One nut shape is wanted for both M8 bolts of a rope descender. Distances run from the face on which the nut seats.

- Upper bolt: the nut stands on a flat bobbin. A swinging plate slides in sideways until its open notch, of 5.85 mm radius, stops against the nut. The plate lies from 0.9 to 4.4 mm. It can rock up to 5.3 mm with 0.2 mm of end play at the lower bolt, and up to 5.8 mm with 0.3 mm. It must not lift off. The bolt ends at 9 mm.
- Lower bolt: the nut enters a socket 11.1 mm wide and 2.3 mm deep. The same plate, 3.0 mm thick here, turns on it with an 11.3 mm hole and needs 0.1 to 0.3 mm of end play. The bolt ends at 10.5 mm.
- Side load at the notch: about 2.1 kN.
- Tightened to 10 Nm with a standard spanner. Threadlocking adhesive keeps both nuts from working loose.
- Outdoors, wet and muddy.
- Two per device: 40,000 a year.

Both places need a smooth round shoulder under a wider head. The lower one sets the shoulder's length: 2.3 mm of socket, 3.0 mm of plate and 0.2 mm of play make 5.5 mm. At the upper bolt that leaves 0.2 mm above the plate when it rocks. With the full 0.3 mm of play the plate can stand 0.3 mm too high to pass under the head, and relies on the chamfer below, which rises 0.35 mm at the flats. A diameter of 11 mm suits the socket, the hole and the notch.

The head is a hexagon 14 mm across flats and 4 mm high. It overlaps the notch by more than 1 mm and holds the plate on. The underside of its rim is chamfered at 30 degrees, so a plate that swings in askew is led beneath it.

At 9.5 mm overall, the bolt ends 0.5 mm below the top in one place and 1 mm above it in the other. The thread engages over more than one diameter in both.

304 stainless steel resists the wet. At 40,000 a year cold forming suits this shape; the thread is tapped afterwards.

The part in CadQuery (millimetres):

```python
"""Shoulder nut."""

from math import cos, radians, tan
import cadquery as cq

THREAD, NUT_AF, NUT_H, NUT_SINK = 8, 14, 4, 8.8  # M8, spanner 14
SHOULDER_D, SHOULDER_H, NUT_LEAD = 11, 5.5, 0.6  # with 0.2 of end play the swing plate clears the hexagon however it rocks; with more, a chamfer leads it in

r, top = NUT_AF / 2, SHOULDER_H + NUT_H
nut = (
    cq.Workplane("XY")
    .workplane(offset=SHOULDER_H)
    .polygon(6, NUT_AF / cos(radians(30)))
    .extrude(NUT_H)
)
for start, z, inward in ((r - 0.1, top, -1), (r - NUT_LEAD, SHOULDER_H, 1)):
    nut = nut.cut(
        cq.Workplane("XZ")
        .polyline([(start, z), (start + 2, z), (start + 2, z + inward * 2 * tan(radians(30)))])
        .close()
        .revolve(360, (0, 0, 0), (0, 1, 0))
    )
nut = nut.union(cq.Workplane("XY").circle(SHOULDER_D / 2).extrude(SHOULDER_H))

result = (
    nut.faces(">Z")
    .workplane(origin=(0, 0, top))
    .cskHole(THREAD, NUT_SINK, 90)
)
```
